A positioning stage has two long slots in its top, and this piece closes the space between them. Take heights from the stage's underside and y from the screw axis, which is at z 23.7. The piece rests at both ends on caps with a crown of 18.5 mm radius about that axis and ledges at z 34 out to y ±25.7, with a 1.6 mm fillet in the corner at each end of a ledge, in a space 314 mm long, and is slid in lengthwise. Clamps with a 20.2 mm arch radius press it down. A carriage of 17.3 mm radius runs beneath it, with necks whose inner faces are at y ±25. Sealing strips 17 mm wide, centred on y ±29, rest their inner edges on it at z 37, over 3 × 1.5 mm magnets. It carries no payload; 800 a year.

The end supports and the clamps already fix the two radii, 18.5 and 20.2 mm, so the wall is 1.7 mm thick. The carriage passes 1.2 mm below it. With one section from end to end and no holes, a 6063-T6 extrusion sawn to length is finished apart from anodising.

Along each side the dome runs out into a flat edge at y ±24. This leaves 1 mm beside the carriage neck and puts 3.5 mm of metal under the strip. A ledge 1.5 mm deep in that edge takes the magnet, so the strip lies flat at z 37. The underside of the edge is at z 34 and sits on the caps' ledges. A 2 mm fillet joins it to the dome inside.

I cut it to 313.2 mm. The 0.8 mm of play lets it slide in without fitting. No screws are needed, because the clamps hold it down.

The model, in CadQuery:

```python
"""Cover."""

import math
import cadquery as cq

AXIS_Z = 23.7  # height of the ball screw
DECK_Z = 37  # top of the base, on which the strips lie
TRACK_Y = 29  # middle of each strip, slot and rail
BASE_L = 291
SLOT_W = 10  # opening under each strip
LIP_Z = 34  # underside of the lips of base and cover
EDGE_R, DIE_R = 1.2, 0.4
DOME_R = 20.2
DOME_INNER_R = 18.5
COVER_PLAY = 0.8  # lengthwise
STRIP_W = 17
MAGNET_T = 1.5
MAGNET_SHOW = 0.2
LEDGE = STRIP_W / 2 + MAGNET_SHOW  # from the track to the back of each magnet's ledge
CAP_T = 11.5
CORNER_R = 1.6  # fillets in the caps' corners, which the cover must clear
END_X = BASE_L / 2 + CAP_T


def near(body, points):
    """The lengthwise edges of the body at the given points (y, z)."""
    edges = body.edges("|X")
    return body.newObject([edges.edges(cq.NearestToPointSelector((0, y, z))).val() for y, z in points])


def dome_feet(radius, z):
    """Where a circle about the screw crosses the height z."""
    y = math.sqrt(radius**2 - (z - AXIS_Z) ** 2)
    return [(-y, z), (y, z)]


COVER_L = 2 * END_X - COVER_PLAY

slot_y, ledge_y, ledge_z = TRACK_Y - SLOT_W / 2, TRACK_Y - LEDGE, DECK_Z - MAGNET_T
outer_feet = dome_feet(DOME_R, DECK_Z)
inner_feet = dome_feet(DOME_INNER_R, LIP_Z)

cover = (
    cq.Workplane("YZ")
    .workplane(offset=-COVER_L / 2)
    .moveTo(ledge_y, DECK_Z)
    .lineTo(*outer_feet[1])
    .threePointArc((0, AXIS_Z + DOME_R), outer_feet[0])
    .lineTo(-ledge_y, DECK_Z)
    .lineTo(-ledge_y, ledge_z)
    .lineTo(-slot_y, ledge_z)
    .lineTo(-slot_y, LIP_Z)
    .lineTo(*inner_feet[0])
    .threePointArc((0, AXIS_Z + DOME_INNER_R), inner_feet[1])
    .lineTo(slot_y, LIP_Z)
    .lineTo(slot_y, ledge_z)
    .lineTo(ledge_y, ledge_z)
    .close()
    .extrude(COVER_L)
)
cover = near(cover, [(y, z) for y in (-slot_y, slot_y) for z in (LIP_Z, ledge_z)]).fillet(DIE_R)
cover = near(cover, outer_feet).fillet(EDGE_R)
cover = near(cover, inner_feet).fillet(CORNER_R + DIE_R)

result = cover
```
